A 13.7 kg robotic mower has to pull itself up 30 degree lawns, and its two front tyres do much of that work. We need 60,000 tyres a year.

Datum: the wheel's axis, and z outward from the tyre's middle. The plastic rim's seat has a radius of 93.25 mm at z -26.5, rising to 93.8 at z 25, then a lip of radius 95.5 out to z 27.5. Ten keys run across the seat, 2.6 mm wide and 1.4 high at the lip, tapering inward. The axle stands 110 mm above the ground, and the mower is level only if the tyre holds it there. Nothing may pass radius 112 or z ±29, because the wheel rises under a fixed arch. Each tyre carries 45 N and passes up to 8 N m. It lives in sun, mud and frost.

Grip comes from pressing into the turf, so I use separate lugs with small tips. Five rows of 16 stand on the tread, neighbouring rows half a pitch apart. Each lug is about 9 mm wide at its base and 5.1 x 4.5 mm at the tip, at radius 110. With three tips down, 45 N / 69 mm² gives 0.65 MPa, which digs into soft ground. The lugs stand 8 to 9 mm above a slightly crowned tread, and 12 degree flanks help them shed mud and leave the mould.

The band under them is 6 to 8.5 mm thick and 55 mm wide. Its bore follows the rim's taper with 0.03 mm for adhesive, and ten grooves fit the keys, so torque does not rest on the bond alone.

EPDM stands sun and frost. The tyre is pressed in a shut mould: the halves form the outer rows, and eight segments, parted between lugs, form the middle rows and draw out sideways. The end lugs of a segment stand 17 degrees from its draw, 5 more than their flanks allow; over 8 mm of height that is a 0.7 mm undercut, which the rubber gives. With four segments it would be 39 degrees and over 4 mm, enough to tear lugs.

CAD program (CadQuery, mm):

```python
"""Tyre."""

import cadquery as cq

TYRE_W = 55
TYRE_R = 110
TREAD_R = 101
RIM_R = 93.5
RING_R = 95.5
LUGS, LUG_ROWS = 16, ((-20.5, 0), (-10.5, 0.5), (0, 0), (10.5, 0.5), (20.5, 0))  # (place across, turn in pitches)
FACE_Z = TYRE_W / 2
RIM_SEAT, TYRE_BOND, TYRE_KEYS = [(RIM_R - 0.25, 1 - FACE_Z), (RIM_R + 0.3, FACE_Z - 2.5)], 0.03, 10  # the tyre is keyed and bonded


def tyre_keys():
    top = cq.Plane(origin=(RIM_R + 0.35, 0, FACE_Z - 2.5), xDir=(1, 0, 0), normal=(0, 0, -1))
    key = cq.Workplane(top).rect(2.7, 2.6).extrude(TYRE_W - 8.5, taper=0.6)
    keys = cq.Workplane()
    for k in range(TYRE_KEYS):
        keys.add(key.rotate((0, 0, 0), (0, 0, 1), (k + 0.5) * 360 / TYRE_KEYS))
    return keys


half, seat = TYRE_W / 2, [(r + TYRE_BOND, z) for r, z in RIM_SEAT]
tyre = (
    cq.Workplane("XZ")
    .polyline([
        (TREAD_R - 1, -half + 2), (TREAD_R - 2.5, -half), (RIM_R + 0.7, -half), *seat,
        (RING_R, half - 2.5), (RING_R, half), (TREAD_R - 2.5, half), (TREAD_R - 1, half - 2),
    ])
    .threePointArc((TREAD_R + 1, 0), (TREAD_R - 1, -half + 2))
    .close()
    .revolve(360, (0, 0, 0), (0, 1, 0))
)

lugs = cq.Workplane()
for z, turn in LUG_ROWS:
    lug = (
        cq.Workplane("YZ", origin=(TREAD_R - 3, 0, z))
        .rect(10.2, 9.6)
        .extrude(TYRE_R - TREAD_R + 3, taper=12)
    )
    for k in range(LUGS):
        lugs.add(lug.rotate((0, 0, 0), (0, 0, 1), (k + turn) * 360 / LUGS))

result = tyre.union(lugs).cut(tyre_keys())
```
